Each battery door of an outdoor rover is drawn shut by two hand levers on the housing. Design the lever.
- It swings on an upright 3 mm pin, held by two housing lugs of 4 mm radius. They stand 24 to 30 mm above and below the lever's middle. Their side away from the door lies 4 mm off the pin's axis and runs straight back from it for 8 mm.
- With the door shut, its face lies 4.5 mm inside the pin's axis and its edge 6.5 mm to the side. That edge has a 6.5 x 6.5 mm bevel.
- Shutting squeezes the door's gasket from 4 to 2.75 mm. The lever then stays shut by itself; a jolt of the 0.55 kg battery puts 7 N on it.
- It opens by 135° and stops there, clear of the door.
- Drive belts run 49 mm below and 59 mm above its middle.
- Mud and hosing; worked by hand, without tools.
- 100 a year.

The lever has to pull, lock and stop in one piece, so I make it an over-centre cam. Sintered PA12 gives the undercut shape without a mould, which 100 a year wouldn't repay.

The bevel lies 12.4 mm from the pin's axis. Two cams with noses of 2.5 mm radius, centred 10 mm from the pin, ride up it. When shut they stand 10° past the square position. To open, the bevel must first give by 10 x (1 - cos 10°) = 0.15 mm, square to its slope. At 45° the door must go in by 0.15 x √2 = 0.21 mm for that, and the gasket resists it. Two pads then lie on the door's face and stop the lever.

The cams sit at the ends of the 86 mm hub, outside the lugs, so they push the door evenly. Slots 6.5 mm tall clear the lugs; their flat backs meet them at 135°. The lever reaches 55.5 mm from the pin, and its end stands 7.5 mm off the door for a fingertip. The hub is cored out from behind.

The model, in build123d:

```python
"""Door clip. An over-centre lever on the housing, about its pin. Its two cams ride up the door's bevel, draw the door in against its gasket, and stop past centre."""

import math
from build123d import *

PLAY = 0.3
DOOR_X = 72
DOOR_Y = 172
CLIP_H = 43
CLIP_PLATE = 36
CLIP_R = 6
CLIP_OPEN = 135
DOOR_PIN = (78.5, 176.5)
DOOR_LUG_R, DOOR_LUG_Z, DOOR_BEVEL, CAM_R, PAST_CENTRE = 4, (24, 30), 6.5, 2.5, 10
DOOR_PIN_D = 3
ADD, CUT = Mode.ADD, Mode.SUBTRACT
X, Y, Z = Vector(1, 0, 0), Vector(0, 1, 0), Vector(0, 0, 1)
WAY = {"x": X, "y": Y, "z": Z}


def across(axis, at):
    """The sketch plane square to an axis: (x, y) for z, (x, z) for y, (y, z) for x."""
    return {"z": Plane.XY.offset(at), "y": Plane.XZ.offset(-at), "x": Plane.YZ.offset(at)}[axis]


def polar(r, angle):
    return r * math.cos(math.radians(angle)), r * math.sin(math.radians(angle))


def rod(d, start, end, at=((0, 0),), axis="z", mode=ADD, bore=0):
    """Round bosses or holes along an axis."""
    with BuildSketch(across(axis, start)) as sketch:
        with Locations(*at):
            Circle(d / 2)
            if bore:
                Circle(bore / 2, mode=CUT)
    extrude(sketch.sketch, end - start, dir=WAY[axis], mode=mode)


def slab(u, v, start, end, r=0, axis="z", mode=ADD, at=((0, 0),)):
    """Pads or pockets between the limits u and v, with corner radius r."""
    with BuildSketch(across(axis, start)) as sketch:
        with Locations(*[(a + sum(u) / 2, b + sum(v) / 2) for a, b in at]):
            size = abs(u[1] - u[0]), abs(v[1] - v[0])
            RectangleRounded(*size, r) if r else Rectangle(*size)
    extrude(sketch.sketch, end - start, dir=WAY[axis], mode=mode)


def both(half):
    return -half, half


def outline(points, plane, r=0):
    with BuildSketch(plane) as sketch:
        with BuildLine():
            Polyline(*points, close=True)
        make_face()
        if r:
            fillet(sketch.vertices(), r)
    return sketch.sketch


def repeat(solid, angles, mode=ADD):
    """A circular pattern about z."""
    add([solid.rotate(Axis.Z, a) for a in angles], mode=mode)


def prism(points, start, end, axis="z", r=0, mode=ADD, angles=(0,)):
    repeat(extrude(outline(points, across(axis, start), r), end - start, dir=WAY[axis], mode=Mode.PRIVATE), angles, mode)


def turned(profile, arc=360, angles=(0,), r=0, mode=ADD):
    """A profile of (radius, z) revolved about z; with arc, sectors that begin at the angles."""
    repeat(revolve(outline(profile, Plane.XZ, r), Axis.Z, arc, mode=Mode.PRIVATE), angles, mode)


def band(r0, r1, z0, z1):
    return [(r0, z0), (r1, z0), (r1, z1), (r0, z1)]


def lead_in(d, z, way, size=0.5):
    """A chamfer at the mouth of a central bore that runs from z along way (1 or -1)."""
    turned([(0, z), (d / 2 + size, z), (d / 2, z + way * size), (0, z + way * size)], mode=CUT)


reach = ((sum(DOOR_PIN) - DOOR_X - DOOR_Y + DOOR_BEVEL) / math.sqrt(2) - CAM_R) / math.cos(math.radians(PAST_CENTRE))
cam, face, back = 225 + PAST_CENTRE, DOOR_Y - DOOR_PIN[1], DOOR_LUG_R
plate = [(-55.5, 5), (-35.5, 7), (-31.5, 9), (-22.5, 9), (-22, 8.3), (-21.5, 9), (-16.5, 9), (-14.5, 7.5), (0, CLIP_R), (0, 2.5), (-16, 4.8), (-31, 5.6),
         (-35, 4.4), (-55.5, 3)]
with BuildPart() as clip:
    rod(2 * CLIP_R, *both(CLIP_H))
    prism(plate, *both(CLIP_PLATE))
    for way in (1, -1):
        ends = way * (DOOR_LUG_Z[1] + 3), way * CLIP_H
        prism([(-42, face), (-2, face), (0, CLIP_R), (-8, CLIP_R), (-16, face + 3.5), (-42, face + 3.5)], *ends)  # lies on the door when shut
        prism([(0, -5), (reach, -CAM_R), (reach, CAM_R), (0, 5)], *ends, angles=[cam])
        rod(2 * CAM_R, *ends, [polar(reach, cam)])
        slot = way * (DOOR_LUG_Z[0] - 0.25), way * (DOOR_LUG_Z[1] + 0.25)  # its back meets the lug when open
        prism(band(-12, back, *both(12)), *slot, mode=CUT, angles=[CLIP_OPEN])
        rod(2 * (back + PLAY), *slot, mode=CUT)
    rod(DOOR_PIN_D + 0.2, *both(CLIP_H), mode=CUT)
    slab((-CLIP_R - 1, 3.5), (-CLIP_R, 2), *both(DOOR_LUG_Z[0] - 5), mode=CUT)  # cored out from behind
    for way in (1, -1):
        lead_in(DOOR_PIN_D + 0.2, way * CLIP_H, -way, 0.3)

result = clip.part
```
